- The fixed, hollow axle of a hub motor wheel. Positions run outward from the wheel's middle plane.
- Two bearings 40 x 52 x 7 mm, at -14.5 to -7.5 and 12 to 19. The outer one is to be clamped by a 43 mm collar at 19; the inner one keeps 0.3 mm of float.
- The supporting arm has a 40 mm pilot with its floor at -27, six M4 clearance holes on a 31 mm circle and a slot for one 4 mm dowel. A spacer fills the way from the arm to the inner bearing.
- The motor's stator plate, bore 43.1 mm, seats at 4 from the inner side, with four M4 screws on 54 mm.
- A fixed cover disc enters with a 21.94 mm spigot to 14.5. Two M4 screws, 12 mm apart, hold it from inside.
- A socket, 21.9 x 14 mm, sits flush with the inner end. A 4 mm cable leaves sideways to the motor's drive; a 1.5 mm lead goes on to the disc.
- Load: 1,550 N at the middle plane. The arm's screws are reopened at each wheel change.
- 160 a year.

Bending is mild: at the arm's face 1,550 N × 25 mm = 39 N m on a 40/22 mm tube, less its threaded holes, gives about 8 MPa. The threads decide the material. They are reopened in the field, so I take 7075-T6 and tap them 10 mm deep. Their 31 mm circle lies midway between bore and outside, with 2.5 mm of metal on either side.

It is turned from bar, with both journals in one chucking so the bearings line up. They measure 39.98 mm, so the rings slide on. The outer end stops at 18.8, 0.2 short of the bearing's face, so the collar clamps the bearing and not the axle. The inner shoulder stands 0.3 mm off its bearing for the float.

A 64 mm flange from 4 to 11 carries the stator. A 5 mm cross hole runs through the middle of its thickness for the cables, between the stator's screws. A 3 mm wall across the bore takes the disc's screws and the thin lead.

CAD program (FreeCAD, mm):

```python
"""Axle."""

import FreeCAD as App
import Part
from FreeCAD import Vector
from math import cos, radians, sin

ARM_Z = -25
HUB_BEARING, HUB_BEARING_Z = (40, 52, 7), (-14.5, 12)  # 6808
AXLE_BORE, AXLE_PCD, AXLE_SHOULDER, AXLE_WALL_Z = 22, 31, 43, (11, 14)
AXLE_FLANGE_D, AXLE_FLANGE_Z, SPIDER_PCD = 64, (4, 11), 54
AXLE_PORT_D = 5
AXLE_PORT_Z = 7.5
RING_LEAD_X = -7
RING_LEAD_W = 4
DISC_SCREW_Y = 6
PILOT = 2
LEAD_IN = 0.5
END_FLOAT = 0.3
AXLE_TAP = 10
DOWEL_DEPTH = 6
BEARING_SLIP = 0.02
DOWEL_HOLES = (3.98, 4.03)
PITCH = {3: 0.5, 4: 0.7, 5: 0.8, 6: 1}
CLEAR = {3: 3.4, 4: 4.5, 5: 5.5, 6: 6.6}


def section(corners):
    """Half section (radius, z) of a round piece."""
    points = [Vector(r, 0, z) for r, z in corners]
    return Part.Face(Part.makePolygon(points + points[:1]))


def rod(d, start, way, length):
    return Part.makeCylinder(d / 2, length, Vector(*start), Vector(*way))


def circle_of(pcd, count, start=0):
    return [(pcd / 2 * cos(radians(start + 360 * k / count)), pcd / 2 * sin(radians(start + 360 * k / count))) for k in range(count)]


def holes(d, spots, z0, z1):
    return [rod(d, (x, y, min(z0, z1)), (0, 0, 1), abs(z1 - z0)) for x, y in spots]


def tapped(d, spots, mouth, floor):
    """Blind threads from mouth to floor, with the core drilled three pitches further."""
    return holes(d, spots, mouth, floor) + holes(d - PITCH[d], spots, floor, floor + 3 * PITCH[d] * (1 if floor > mouth else -1))


def dowel_holes(d, spots, mouth, floor):
    """Reamed blind holes, with the drill's point."""
    way = Vector(0, 0, 1 if floor > mouth else -1)
    return holes(d, spots, mouth, floor) + [Part.makeCone(1.9, 0, 1.14, Vector(x, y, floor), way) for x, y in spots]


DISC_SEAT_Z = HUB_BEARING_Z[1] + HUB_BEARING[2]
AXLE_Z = (ARM_Z - PILOT, DISC_SEAT_Z - 0.2)
DISC_SCREWS = [(0, -DISC_SCREW_Y), (0, DISC_SCREW_Y)]
AXLE_HOLES = circle_of(AXLE_PCD, 6, 30)
AXLE_DOWEL = circle_of(AXLE_PCD, 1, 180)
SPIDER_SCREWS = circle_of(SPIDER_PCD, 4, 45)


def axle_section():
    journal, shoulder, flange, bore, (z0, z1) = (HUB_BEARING[0] - BEARING_SLIP) / 2, AXLE_SHOULDER / 2, AXLE_FLANGE_D / 2, AXLE_BORE / 2, AXLE_Z
    inner, outer = HUB_BEARING_Z[0] + HUB_BEARING[2] + END_FLOAT, HUB_BEARING_Z[1]
    return [(bore, z0), (journal - LEAD_IN, z0), (journal, z0 + LEAD_IN), (journal, inner), (shoulder, inner), (shoulder, AXLE_FLANGE_Z[0]), (flange, AXLE_FLANGE_Z[0]), (flange, AXLE_FLANGE_Z[1]),
            (shoulder, AXLE_FLANGE_Z[1]), (shoulder, outer), (journal, outer), (journal, z1 - LEAD_IN), (journal - LEAD_IN, z1), (bore, z1), (bore, AXLE_WALL_Z[1]), (0, AXLE_WALL_Z[1]),
            (0, AXLE_WALL_Z[0]), (bore, AXLE_WALL_Z[0])]


axle = section(axle_section()).revolve(Vector(0, 0, 0), Vector(0, 0, 1), 360)
axle = axle.cut(tapped(4, AXLE_HOLES, AXLE_Z[0], AXLE_Z[0] + AXLE_TAP) + holes(4, SPIDER_SCREWS, *AXLE_FLANGE_Z))
axle = axle.cut(holes(CLEAR[4], DISC_SCREWS, *AXLE_WALL_Z) + holes(RING_LEAD_W, [(RING_LEAD_X, 0)], *AXLE_WALL_Z))
axle = axle.cut(dowel_holes(DOWEL_HOLES[0], AXLE_DOWEL, AXLE_Z[0], AXLE_Z[0] + DOWEL_DEPTH))
axle = axle.cut(rod(AXLE_PORT_D, (-AXLE_FLANGE_D, 0, AXLE_PORT_Z), (1, 0, 0), 2 * AXLE_FLANGE_D))

result = axle
Part.show(result)
```
